- Keeps a gear from creeping off the end of a motor shaft.
- Two positions in each robot. Gear bores are 24 and 16 mm; both gears stand 1 mm past the shaft's end.
- Datum: the shaft's axis and the gear's outer face. That face is flat out to 43 mm across; the larger keyway cuts it as far as 15.5 mm from the axis.
- An M6 cap screw, head 10 mm across and 6 mm high, goes into the shaft's end and is locked with adhesive.
- Free depth beyond the gear's face: 10 mm, screw head included.
- Straight teeth give no thrust. Only the gear's own weight, about 0.3 kg, shakes at 2.5 g.
- Runs in grease at up to 4,410 rpm. Quantity: 3,000 a year.

With no thrust from the teeth, the load is 0.3 x 2.5 x 9.81 = 7 N, so a flat disc is enough. One size serves both shafts.

The diameter follows from the larger keyway. At 32 mm the rim lies 16 mm from the axis, just past the keyway's 15.5 mm, so the disc covers the keyway's end. It stays inside the gear's 43 mm flat and away from the teeth.

Depth limits the thickness: 3 mm of plate and 6 mm of screw head leave 1 mm of the 10. The disc bridges the gap over the shaft's end, so a full M6 tightening torque would bend it. The screw is tightened lightly, and the adhesive keeps it there.

The hole is 6.6 mm. The disc is laser-cut from S355, tumbled to take off the burr that would otherwise get into the grease, and zinc plated.

CAD program (build123d, mm):

```python
"""Shaft end plate."""

import math
from collections import namedtuple
from build123d import *

Panel = namedtuple("Panel", "outline windows taps folds", defaults=((), (), ()))
Sheet = namedtuple("Sheet", "thick radius panel")


def polar(radius, angle, centre=(0, 0)):
    return centre[0] + radius * math.cos(math.radians(angle)), centre[1] + radius * math.sin(math.radians(angle))


def oblong(x0, x1, y0, y1, r=0):
    return [(x0 + r, y0 + r, r), (x1 - r, y0 + r, r), (x1 - r, y1 - r, r), (x0 + r, y1 - r, r)]


def disc(diameter, centre=(0, 0)):
    return [(*centre, diameter / 2)]


CLEAR = {3: 3.4, 4: 4.5, 5: 5.5, 6: 6.6, 8: 9, 10: 11, 12: 13.5, 16: 18}
END_WASHER_D = 32
END_WASHER = 3


def point(at, *xyz):
    return tuple((at * Pos(*xyz)).position)


def direction(at, *xyz):
    return tuple((at * Pos(*xyz)).position - at.position)


def belt(corners):
    """Start, middle and end of the arc at each corner of an outline."""
    normals = [math.degrees(math.atan2(b[1] - a[1], b[0] - a[0]) - math.acos((a[2] - b[2]) / math.dist(a[:2], b[:2])))
               for a, b in zip(corners, [*corners[1:], corners[0]])]
    arcs = []
    for (x, y, r), before, after in zip(corners, [normals[-1], *normals], normals):
        sweep = (after - before) % 360 if r > 0 else -((before - after) % 360)
        arcs.append([polar(r, before + sweep * share, (x, y)) for share in (0, 0.5, 1)])
    return arcs


def outline(corners, plane=Plane.XY):
    with BuildSketch(plane) as sketch:
        if len(corners) == 1:
            with Locations(corners[0][:2]):
                Circle(corners[0][2])
        else:
            arcs = belt(corners)
            with BuildLine():
                for corner, arc, following in zip(corners, arcs, [*arcs[1:], arcs[0]]):
                    if corner[2]:
                        ThreePointArc(*arc)
                    Line(arc[2], following[0])
            make_face()
    return sketch.sketch


def fold_line(fold):
    return Pos(fold.x, fold.y) * Rot(0, 0, fold.heading - 90)


def fold_centre(sheet, fold):
    return sheet.thick + sheet.radius if fold.angle > 0 else -sheet.radius


def panels(sheet, panel=None, at=Location()):
    """Each flat of a bent sheet, with its place."""
    panel = panel or sheet.panel
    found = [(panel, at)]
    for fold in panel.folds:
        centre = fold_centre(sheet, fold)
        found += panels(sheet, fold.panel, at * fold_line(fold) * Pos(0, 0, centre) * Rot(fold.angle, 0, 0) * Pos(0, 0, -centre))
    return found


END_DISC = Sheet(END_WASHER, 0, Panel(disc(END_WASHER_D), [disc(CLEAR[6])]))
sheet = END_DISC

with BuildPart() as piece:
    for panel, at in panels(sheet):
        with BuildSketch(Plane(at)):
            add(outline(panel.outline))
            for window in [*panel.windows, *(disc(d, (x, y)) for x, y, d in panel.taps)]:
                add(outline(window), mode=Mode.SUBTRACT)
        extrude(amount=sheet.thick, dir=Plane(at).z_dir)
        for fold in panel.folds:
            edge = at * fold_line(fold)
            strip = outline(oblong(-fold.wide / 2, fold.wide / 2, 0, sheet.thick), Plane(edge * Plane.XZ.location))
            revolve(strip, Axis(point(edge, 0, 0, fold_centre(sheet, fold)), direction(edge, fold.angle, 0, 0)), abs(fold.angle))

result = piece.part
```
